The cover of a 16 bar gate valve, 3,000 a year, also carries the stem's seal and drive. Heights are from its flange's underside, x along the pipe. It locates in a body recess 100 x 214 mm, 4 mm deep, on a 2 mm gasket with the rims 2 mm apart; ten M14 bolts stand at x = ±60, y = ±31.5 and ±94.5, and at x = 0, y = ±118. The gate rises inside to height 62. A 24 mm stem passes through, with a cone that stops at height 67.5 on a 25 mm throat. Packing 34 mm outside fills heights 73 to 94, under a gland drawn down by two swing bolts, whose 12 mm eyes turn on 8 mm pins at x = ±40, height 89. Two 40 x 60 x 13 mm thrust bearings seat at 254 and 270 round a 40 mm journal; its 82 mm long nut enters from below. The handwheel's hub reaches down to height 279.9, with a recess 67 mm wide and 3.5 mm deep in its underside. An M6 grease nipple screws into the boss's side at height 262, between the bearings. Stem thrust reaches 28 kN either way.

Dome, stuffing box and yoke are one steel sand casting, so the spigot, throat, box and bearing boss can be machined in line. The dome's walls are 8 mm. The spigot is 4 mm long with 0.2 mm of play a side, and presses the gasket 2 mm down in the recess.

The throat's lower edge has a 2.5 mm chamfer as the stem's upper stop. The box is bored 34 mm in a 50 mm neck, and runs up to 105 to guide the gland.

Two T-section legs carry the boss. Each has about 550 mm², so 28 kN gives 25 MPa of direct stress. The window between them is 74 mm wide and 135 mm high, enough for the nut and for repacking. The boss has a 61 mm bearing recess at each end, and a raised lip on top to keep rain out. Nut seats are spot-faced, because the flange is cast with draft.

CAD program (CadQuery, mm):

```python
"""Bonnet."""

import math
import cadquery as cq

DRAFT, EDGE = 1, 0.5  # of cast faces, and the chamfer on turned edges
WALL = 8
BLEND = 4
CHAMBER_X = 42
CHAMBER_Y = 89
SUNK = 0.4  # blends start so far under the faces that they run out on
OVAL_X, OVAL_Y, OVAL_SIDE, OVAL_CORNER = 77, 133, 106, 22
BOLT_HOLE = 15.5
BOLT_X, BOLT_PITCH, BOLT_END_Y = 60, 63, 118
BOLTS = [(x, (k - 1.5) * BOLT_PITCH) for x in (-BOLT_X, BOLT_X) for k in range(4)] + [(0, -BOLT_END_Y), (0, BOLT_END_Y)]
JOINT_GAP = 2  # the rims stay apart, so that the gasket takes all the bolts' load
RECESS, RECESS_R, RECESS_DEPTH, SPIGOT_PLAY = (100, 214), 25, 4, 0.2  # shuts the gasket in and centres the bonnet's spigot
GASKET_T = 2
SPIGOT_H = JOINT_GAP + RECESS_DEPTH - GASKET_T
BONNET_T = 18.5
NUT_SEAT, NUT_SEAT_D = 16, 28  # spot faces under the nuts, as the flange is cast with draft
DOME_TOP, DOME_EAVE, DOME_CORNER, DOME_EDGE = 75, 43, 38, 26
MARK_W, MARK_TOP = 9, 41  # pad for the founder's mark
BOX_OD, BOX_TOP = 50, 105
BOX_D, BOX_FLOOR, BOX_FOOT, THROAT_D, BACK_SEAT = 34, 73, 65, 25, 2.5  # stuffing box
WINDOW_Y, LEG_T, LEG_W, LEG_TOP, SHELF_T = 37, 8, 47, 246, 10
FIN_T, FIN_Y, FIN_TOP, FIN_BLEND = 10, 63, 266, 8
BOSS_D, BOSS_Z, BOSS_H = 78, 240, 38
LIP_D, LIP_H = 66, 4  # stands up inside the skirt of the wheel's hub, and keeps rain out of the bearings
LIP_TOP = BOSS_Z + BOSS_H + LIP_H
SWING_X, SWING_Z, LUG_R, LUG_GAP, LUG_T, LUG_FOOT = 40, 89, 12, 14, 7.5, 32
BOSS_BORE = 40.2
BEARING_SEAT = 61
LOWER_SINK = 14
UPPER_SINK = 12
NIPPLE_D = 6
NIPPLE_AT = 45
NIPPLE_TAP = 8
GREASE_HOLE = 5
GREASE_Z = (BOSS_Z + LOWER_SINK + LIP_TOP - UPPER_SINK) / 2
NIPPLE_DIR = (math.cos(math.radians(NIPPLE_AT)), math.sin(math.radians(NIPPLE_AT)), 0)
NIPPLE = cq.Plane((BOSS_D / 2 * NIPPLE_DIR[0], BOSS_D / 2 * NIPPLE_DIR[1], GREASE_Z), (0, 0, 1), NIPPLE_DIR)
PIN_L = 35
PIN_HOLE = 8.2


def slope(angle):
    return math.tan(math.radians(angle))


def turned(points):
    """A solid of revolution from its half section, given as (x, z)."""
    return cq.Workplane("XZ").polyline(points).close().revolve(360, (0, 0, 0), (0, 1, 0))


def oval(height):
    """A plate with the outline of the bonnet joint."""
    corner = OVAL_X - OVAL_SIDE * slope(DRAFT)
    return (
        cq.Workplane("XY")
        .moveTo(OVAL_X, 0)
        .lineTo(corner, OVAL_SIDE)
        .threePointArc((0, OVAL_Y), (-corner, OVAL_SIDE))
        .lineTo(-OVAL_X, 0)
        .lineTo(-corner, -OVAL_SIDE)
        .threePointArc((0, -OVAL_Y), (corner, -OVAL_SIDE))
        .close()
        .extrude(height)
        .edges("|Z")
        .filter(lambda e: abs(e.Center().y) > 1)
        .fillet(OVAL_CORNER)
    )


def near(test):
    """Picks the edges whose two ends and middle all pass the test."""
    return lambda e: all(test(*e.positionAt(t).toTuple()) for t in (0, 0.5, 1))


def roof():
    """All that lies under two faces which fall away from the flange's top by the draft, each side of its middle."""
    fall = 200 * slope(DRAFT)
    return (
        cq.Workplane("XZ", origin=(0, 0, BONNET_T))
        .polyline([(0, 0), (-200, -fall), (-200, -400), (200, -400), (200, -fall)])
        .close()
        .extrude(400, both=True)
    )


def dome(wall=0):
    y, low = CHAMBER_Y - wall, -SPIGOT_H - 1 if wall else 1
    top, corner = DOME_TOP - wall, DOME_CORNER - wall
    rise = top - (DOME_EAVE - wall / 2)
    arch_r = (y ** 2 + rise ** 2) / (2 * rise)
    arch_z = top - arch_r
    # the corners' arcs touch the sides at corner_z, and the arch at (touch_y, touch_z)
    corner_z = arch_z + math.sqrt((arch_r - corner) ** 2 - (y - corner) ** 2)
    touch_y = (y - corner) * arch_r / (arch_r - corner)
    touch_z = arch_z + (corner_z - arch_z) * arch_r / (arch_r - corner)
    return (
        cq.Workplane("YZ")
        .moveTo(-y, low)
        .lineTo(y, low)
        .lineTo(y, corner_z)
        .tangentArcPoint((touch_y, touch_z), relative=False)
        .threePointArc((0, top), (-touch_y, touch_z))
        .tangentArcPoint((-y, corner_z), relative=False)
        .close()
        .extrude(CHAMBER_X - wall, taper=DRAFT)
        .faces(">X")
        .edges("not <Z")
        .fillet(DOME_EDGE - wall)
        .mirror("YZ", union=True)
    )


def yoke():
    """Two legs of T section, which rise from the stuffing box to the boss."""
    y, foot = WINDOW_Y + LEG_T, BOX_TOP - SHELF_T
    legs = (
        cq.Workplane("YZ", origin=(0, 0, (foot + LEG_TOP) / 2))
        .placeSketch(cq.Sketch().rect(2 * y, LEG_TOP - foot).vertices().fillet(10))
        .extrude(LEG_W / 2, taper=DRAFT)
        .faces(">X")
        .edges()
        .fillet(2)
    )
    fin = (
        cq.Workplane("YZ", origin=(0, 0, (BONNET_T + FIN_TOP) / 2))
        .placeSketch(cq.Sketch().rect(2 * FIN_Y, FIN_TOP - BONNET_T).vertices(">Y").fillet(22))
        .extrude(FIN_T / 2, taper=5)
        .faces(">X")
        .edges("not <Z")
        .fillet(2)
    )
    return (
        fin.union(legs)
        .edges(cq.selectors.BoxSelector((FIN_T / 2 - 0.1, -y - 1, foot - 1), (FIN_T / 2 + 0.1, y + 1, LEG_TOP + 1)))
        .fillet(BLEND)
        .mirror("YZ", union=True)
    )


def flare():
    """The blend at the foot of the ribs, which follows the arch of the dome."""
    rise, x, z = DOME_TOP - DOME_EAVE, FIN_T / 2 + FIN_BLEND - SUNK, DOME_TOP + FIN_BLEND - SUNK
    axis_z = DOME_TOP - (CHAMBER_Y ** 2 + rise ** 2) / (2 * rise)
    middle = FIN_BLEND * math.sqrt(0.5)
    ribs = (
        cq.Workplane("YZ", origin=(0, 0, BOX_TOP / 2))
        .rect(2 * FIN_Y - 2, BOX_TOP)
        .extrude(x + 1, taper=10)
    )
    return (
        cq.Workplane("XZ")
        .moveTo(0, DOME_TOP - 3)
        .lineTo(x, DOME_TOP - 3)
        .lineTo(x, z - FIN_BLEND)
        .threePointArc((x - middle, z - middle), (x - FIN_BLEND, z))
        .lineTo(0, z)
        .close()
        .revolve(360, (0, axis_z, 0), (1, axis_z, 0))
        .intersect(ribs)
        .mirror("YZ", union=True)
    )


def lugs():
    """The four lugs that carry the swing bolts."""
    tip_x, tip_z = LUG_R * math.cos(math.radians(80)), LUG_R * math.sin(math.radians(80))
    inner, outer = -LUG_GAP / 2, -LUG_GAP / 2 - LUG_T
    start, end = -BOX_OD / 2 * slope(DRAFT), (60 - BOX_OD / 2) * slope(DRAFT)
    flanks = (
        cq.Workplane("XY")
        .polyline([(0, inner - start), (0, outer + start), (60, outer + end), (60, inner - end)])
        .close()
        .extrude(BOX_TOP + 10)
    )
    return (
        cq.Workplane("XZ")
        .moveTo(SWING_X + tip_x, SWING_Z - tip_z)
        .threePointArc((SWING_X + LUG_R, SWING_Z), (SWING_X + tip_x, SWING_Z + tip_z))
        .lineTo(BOX_D / 2, BOX_TOP - 1)
        .lineTo(BOX_D / 2, BOX_FOOT)
        .lineTo(LUG_FOOT, BOX_FOOT)
        .lineTo(LUG_FOOT, SWING_Z - LUG_R - 1.5)
        .close()
        .extrude(LUG_GAP / 2 + LUG_T + 5)
        .intersect(flanks)
        .mirror("XZ", union=True)
        .mirror("YZ", union=True)
    )


def bonnet_outside():
    mark = (
        cq.Workplane("YZ", origin=(0, -CHAMBER_Y - EDGE, BONNET_T))
        .rect(WALL, MARK_TOP - BONNET_T, centered=False)
        .extrude(MARK_W / 2, both=True, taper=2 * DRAFT)
    )
    box = cq.Workplane("XY", origin=(0, 0, BOX_FOOT)).circle(BOX_OD / 2).extrude(BOX_TOP - BOX_FOOT + 1)
    boss = cq.Workplane("XY", origin=(0, 0, BOSS_Z - 1)).circle(BOSS_D / 2).extrude(BOSS_H + 1)
    window = (
        cq.Workplane("YZ", origin=(0, 0, (BOX_TOP + BOSS_Z) / 2))
        .placeSketch(cq.Sketch().rect(2 * WINDOW_Y, BOSS_Z - BOX_TOP).vertices().fillet(5))
        .extrude(BOSS_D, both=True, taper=-DRAFT)
    )
    return (
        oval(2 * BONNET_T)
        .intersect(roof())
        .union(dome())
        .edges()
        .filter(near(lambda x, y, z: BONNET_T - 1 < z < BONNET_T + 0.01 and abs(x) < CHAMBER_X + 1 and abs(y) < CHAMBER_Y + 1))
        .fillet(BLEND)
        .union(mark)
        .union(yoke())
        .union(flare())
        .union(box)
        .union(boss)
        .cut(window)
        .edges()
        .filter(near(lambda x, y, z: abs(math.hypot(x, y) - BOSS_D / 2) < 0.01 and LEG_TOP - 2.5 < z < FIN_TOP + 1))
        .fillet(BLEND - 1)
        .union(lugs())
    )


def bonnet_room():
    foot = turned([(0, BOX_FOOT), (BOX_OD / 2 - 5, BOX_FOOT), (BOX_OD / 2 + 5, BOX_FOOT + 10), (0, BOX_FOOT + 10)])
    return dome(WALL).cut(foot)


throat = THROAT_D / 2
spigot = (
    cq.Workplane("XY")
    .rect(*(size - 2 * SPIGOT_PLAY for size in RECESS))
    .extrude(-SPIGOT_H)
    .edges("|Z")
    .fillet(RECESS_R - SPIGOT_PLAY)
)
lip = cq.Workplane("XY", origin=(0, 0, LIP_TOP - LIP_H)).circle(LIP_D / 2).extrude(LIP_H)
stuffing_box = turned([(0, BOX_FOOT), (throat + BACK_SEAT, BOX_FOOT), (throat, BOX_FOOT + BACK_SEAT), (throat, BOX_FLOOR), (BOX_D / 2, BOX_FLOOR), (BOX_D / 2, BOX_TOP + 1), (0, BOX_TOP + 1)])

bonnet = (
    bonnet_outside()
    .union(spigot)
    .union(lip)
    .faces(">Z")
    .edges()
    .chamfer(EDGE)
    .cut(bonnet_room())
    .cut(stuffing_box)
)
for end, sink in ((cq.Plane((0, 0, LIP_TOP), (1, 0, 0), (0, 0, 1)), UPPER_SINK), (cq.Plane((0, 0, BOSS_Z), (1, 0, 0), (0, 0, -1)), LOWER_SINK)):
    bonnet = bonnet.copyWorkplane(cq.Workplane(end)).cboreHole(BOSS_BORE, BEARING_SEAT, sink, BOSS_H - LOWER_SINK)
bonnet = bonnet.copyWorkplane(cq.Workplane(NIPPLE)).cboreHole(GREASE_HOLE, NIPPLE_D, NIPPLE_TAP, BOSS_D / 2)
bonnet = (
    bonnet.copyWorkplane(cq.Workplane("XY", origin=(0, 0, BONNET_T)))
    .pushPoints(BOLTS)
    .cboreHole(BOLT_HOLE, NUT_SEAT_D, BONNET_T - NUT_SEAT, BONNET_T)
)
pins = (
    cq.Workplane("XZ")
    .pushPoints([(SWING_X, SWING_Z), (-SWING_X, SWING_Z)])
    .circle(PIN_HOLE / 2)
    .extrude(PIN_L / 2, both=True)
)

result = bonnet.cut(pins)
```
